This shaft turns an underwater gripper endlessly, brings oil to its jaw through two fixed ports, and houses the jaw's piston. Datum: the wrist housing's front face; plus is toward the jaw.

- Bushes, 40.01 mm bore, at −10 to 0 and −79.5 to −69.5, with 1.2 mm flanges outside. Between them the housing is bored 40.12 mm.
- Oil ports at −58 and −25.5, 160 bar, either one pressurised. O-rings 36 × 2.5 mm with 1.4 mm back-up rings.
- Motor: tang 10 mm thick, cut from a 16 mm shaft, from −106 to −94; 50 N m peak at the gripper, after the drag of the seals. It takes 32 cm³ a turn, so a push on the gripper that opens the motor's 160 bar relief loads the tang with 81 N m and the motor's own friction on top. Clear hole round it 31.5 mm, up to −90.
- Retention behind the rear bush: washer 40.2 × 50 × 2.5 mm and a circlip for 40 mm.
- Piston 24.92 mm, its tail stopping at −62; stroke 20 mm, at the end of which its seal reaches −28.95. Gland 26.44 mm, from −23 to +23, with a 29 × 5 mm flange in front.
- Palm on the face at +23: four M6 on a 40 mm circle.
- 200 N at +140. Sea water; ten a year.

One turned piece does three jobs: shaft, rotary union and cylinder. It runs in sea water against bronze, and the motor's tang presses hard on its slot, so it is bar of duplex stainless 1.4462.

The journal is 39.94 mm, which gives 0.07 mm of play in the bushes. Three sealed grooves separate the two oil grooves from each other and from the sea. The middle seal has back-up rings on both sides, since either port may be pressurised. The outer two need one each. Drillings of 3.5 mm lead into the 25 mm cylinder.

The thinnest wall that holds oil lies under the front seal, between the 26.5 mm gland bore and a 35.9 mm groove floor. At 160 bar its hoop stress is about 54 MPa.

In front a 52 mm collar takes thrust on the bush flange and gives room for the palm's M6 threads. Behind, the shaft drops to 30 mm to enter the motor's hole.

The tang's slot engages for 11 mm. At 50 N m its edges see roughly 175 MPa, and at the 81 N m of the open relief roughly 285 MPa, so this is the part's weak spot. Annealed 316 yields at 205 MPa, 80 too few before the motor's friction is added, and a slot in it would be beaten wide. The duplex yields at 450 MPa, reached near 130 N m, and so has room for the friction.

The tang bears the same pressure. Where it leaves the round shaft, 81 N m also twist it with about 230 MPa of shear, which takes a steel that yields at 400 MPa; annealed 316 would start to yield there near 40 N m. The motor's designer is therefore asked for a stainless shaft that yields at 600 MPa or more, which holds to about 120 N m. The tang's size stays, and the slot suits it.

CAD program (build123d, mm):

```python
"""Wrist spindle. Rotary union outside, the jaw's cylinder inside.

z points toward the jaw; the brief's datum, the wrist housing's front face, lies at z = 262.
Bar: duplex stainless 1.4462, since the motor's tang would beat a slot in annealed 316 wide."""

import math
from build123d import *

X = Vector(1, 0, 0)
Z = Vector(0, 0, 1)
DOWN = (Align.CENTER, Align.CENTER, Align.MAX)
PITCH = {3: 0.5, 4: 0.7, 5: 0.8, 6: 1, 8: 1.25, 10: 1.5, 12: 1.75, 20: 2.5}
CIRCLIP = {20: (19, 1.3, 1.2, 4, 2.6, 2), 40: (37.5, 1.85, 1.75, 6, 4.4, 2.5)}  # DIN 471 by shaft: groove, its width, thickness, lug, back, plier holes
MOTOR_PLATE_Z = 147
WRIST_Z = 172
WRIST_END = 262
PALM_Z = 285
WRIST_NECK_R = 26
SPINDLE_D = 40
SPINDLE_PLAY = 0.06
WRIST_FLOOR = 182.5
SUPPORT_WASHER = (40.2, 50, 2.5)
UNION_RINGS_Z = (197, 220, 245)
UNION_GROOVES_Z = (204, 236.5)
RING_GROOVE = 3.3
BACK_UP_T = 1.4
UNION_BACKS = [(-1,), (-1, 1), (1,)]
JAW_BORE = 25
JAW_FLOOR = 200
PALM_BOLT_R = 20
GLAND_D, GLAND_LEAD_Z = 26.5, 233.5  # the bore is wider than the piston's ring as far as the front port
GLAND_FLANGE = (29, 5)
BUSH_FLANGE = 1.2


def shape(corners):
    """A flat face through corners (u, v) or (u, v, radius)."""
    points, edges, ends = [Vector(*c[:2]) for c in corners], [], []
    for k, p in enumerate(points):
        r = corners[k][2] if len(corners[k]) > 2 else 0
        a, b = (points[k - 1] - p).normalized(), (points[(k + 1) % len(points)] - p).normalized()
        half = math.radians(a.get_angle(b)) / 2
        ends.append((p + a * (r / math.tan(half)), p + b * (r / math.tan(half))))
        if r:
            edges.append(Edge.make_three_point_arc(ends[k][0], p + (a + b).normalized() * (r / math.sin(half) - r), ends[k][1]))
    edges += [Edge.make_line(ends[k - 1][1], ends[k][0]) for k in range(len(ends))]
    face = Face(Wire(edges))
    return face if face.normal_at().Z > 0 else -face


def polar(r, degrees):
    return r * math.cos(math.radians(degrees)), r * math.sin(math.radians(degrees))


def ring_of(r, count, z=0, start=0):
    return [(*polar(r, start + 360 * k / count), z) for k in range(count)]


def facing(point, out):
    """The place at point whose z points out of the work."""
    return Plane(origin=point, z_dir=out).location


def holes(points, out, d, depth, sink=0):
    """Holes from the face at points, against out."""
    with Locations(*[facing(p, out) for p in points]):
        Cylinder(d / 2, depth, align=DOWN, mode=Mode.SUBTRACT)
        if sink:
            Cone(d / 2, sink / 2, (sink - d) / 2, align=DOWN, mode=Mode.SUBTRACT)


def tapped(points, out, m, reach):
    """Blind threads for screws that reach so far in."""
    holes(points, out, m, math.ceil(reach + 3.5 * PITCH[m]))


def turned(profile):
    """Revolves (radius, z) about z."""
    revolve(Plane.XZ * shape(profile), Axis.Z)


def groove(r, floor, z, width):
    """Profile points of an outside groove, in the direction of rising z."""
    return [(r, z - width / 2), (floor, z - width / 2), (floor, z + width / 2), (r, z + width / 2)]


def backed_groove(z, backs):
    """Middle and width of the groove for an O-ring at z with its back-up rings."""
    return z + sum(backs) * BACK_UP_T / 2, RING_GROOVE + len(backs) * BACK_UP_T


PALM_BOLTS = ring_of(PALM_BOLT_R, 4, start=45)
WRIST_WASHER_Z = WRIST_FLOOR - BUSH_FLANGE - 0.2 - SUPPORT_WASHER[2]  # 0.3 of end play, with that at the shoulder

r, start, shoulder = (SPINDLE_D - SPINDLE_PLAY) / 2, MOTOR_PLATE_Z + 10, WRIST_END + BUSH_FLANGE + 0.1
flange, seat_z, gland = GLAND_FLANGE[0] / 2 + 0.1, PALM_Z - GLAND_FLANGE[1], GLAND_D / 2
root, slot = CIRCLIP[SPINDLE_D][:2]
cuts = sorted([(*backed_groove(z, backs), r - 2) for z, backs in zip(UNION_RINGS_Z, UNION_BACKS)] + [(z, 5, r - 1.5) for z in UNION_GROOVES_Z])
with BuildPart() as spindle:
    turned([(0, start), (14.5, start), (15, start + 0.5), (15, WRIST_Z + 0.4), (r - 0.4, WRIST_Z + 0.4), (r, WRIST_Z + 0.8),
            *groove(r, root / 2, WRIST_WASHER_Z - slot / 2, slot), *[p for z, width, floor in cuts for p in groove(r, floor, z, width)],
            (r, shoulder), (WRIST_NECK_R, shoulder), (WRIST_NECK_R, PALM_Z), (flange, PALM_Z), (flange, seat_z), (gland + 0.5, seat_z), (gland, seat_z - 1.5),
            (gland, GLAND_LEAD_Z + 2), (JAW_BORE / 2, GLAND_LEAD_Z), (JAW_BORE / 2, JAW_FLOOR), (0, JAW_FLOOR)])
    with BuildSketch(Plane.XY.offset(start)):
        RectangleRounded(19, 10.1, 3.2)  # takes the motor's tang
    extrude(amount=12, mode=Mode.SUBTRACT)
    holes([(r, 0, z) for z in UNION_GROOVES_Z], X, 3.5, r - 8)
    tapped([(*p[:2], PALM_Z) for p in PALM_BOLTS], Z, 6, 12)

result = spindle.part
```
